When a radiator is filled with oil, the last air collects at its highest point. A fitter lets it out there and then shuts the opening for years.

The opening is a steel socket; depths are from its flat top, 35 mm in diameter:
- recess 28.6 mm in diameter, 2.3 mm deep, for an O-ring of 20.5 × 3 mm;
- G1/2 thread (20.955 × 1.814 mm) from there to 24 mm, with a 19.15 mm bore below.

The part must:
- bleed air after two turns, with most of its thread still engaged, so that pressure cannot throw it out;
- hold the O-ring in place and squeeze it by a fixed amount, however hard the fitter pulls;
- turn with a common spanner;
- stay tight at 2 bar with oil at 105 °C, outdoors;
- not seize in the steel thread.

One goes on each radiator, 1,000 a year.

Brass CW617N does not seize in steel and turns well from hexagon bar. The 32 mm hexagon is wider than the 28.6 recess, so the head stops on the socket's top, metal to metal. The O-ring is then squeezed from 3 to 2.3 mm, or 23%, whatever the torque.

Under the head, a collar 2 mm long and 20.955 in diameter stretches the ring slightly and centres it. Next comes a relief of 18 diameter, then thread to the tip at 20 mm, which stays clear of the tapped thread's end. Shut, 14.9 mm of thread is engaged.

For bleeding, a hole of 5 runs 18 mm up from the tip and meets a cross hole of 2 in the relief. Two turns lift the plug 3.6 mm. The cross hole then lies level with the socket's top, and air escapes under the head, while about 14 mm of thread still holds. The tip is chamfered 1.2 to start the thread.

CAD program (FreeCAD, mm):

```python
"""Plug. The vent's plug. Undone two turns, it bleeds through its axial and cross holes."""

import FreeCAD as App
import Part
from FreeCAD import Vector
from math import cos, pi, sin, sqrt

THREAD_D = 20.955
HEX_AF, HEAD_H, SHANK, TIP_CHAMFER = 32, 8, 20, 1.2
COLLAR, RELIEF_D, RELIEF_W = 2, 18, 3.15
BLEED_D, BLEED_DEPTH, CROSS_D = 5, 18, 2
THREAD_Z, CROSS_Z = -COLLAR - RELIEF_W, -COLLAR - RELIEF_W / 2


def make_drain_plug():
    """The head bears on z = 0; the collar under it carries the O-ring."""
    flat, major, relief = HEX_AF / 2, THREAD_D / 2, RELIEF_D / 2
    profile = [(0, -SHANK), (major - TIP_CHAMFER, -SHANK), (major, TIP_CHAMFER - SHANK), (major, THREAD_Z),
               (relief, THREAD_Z), (relief, -COLLAR), (major, -COLLAR), (major, 0),
               (flat - 1 + HEAD_H * sqrt(3), 0), (flat - 1, HEAD_H), (0, HEAD_H)]
    points = [Vector(x, 0, z) for x, z in profile]
    face = Part.Face(Part.makePolygon(points + points[:1]))
    turned = face.revolve(Vector(0, 0, 0), Vector(0, 0, 1), 360)

    corner = flat / cos(pi / 6)
    points = [Vector(corner * cos(i * pi / 3), corner * sin(i * pi / 3), -SHANK) for i in range(6)]
    hexagon = Part.Face(Part.makePolygon(points + points[:1]))
    return turned.common(hexagon.extrude(Vector(0, 0, 2 * SHANK))).removeSplitter()


solid = make_drain_plug()
bleed = Part.makeCylinder(BLEED_D / 2, BLEED_DEPTH, Vector(0, 0, -SHANK))
cross = Part.makeCylinder(CROSS_D / 2, THREAD_D / 2, Vector(0, 0, CROSS_Z), Vector(0, -1, 0))

result = solid.cut(bleed).cut(cross).removeSplitter()
Part.show(result)
```
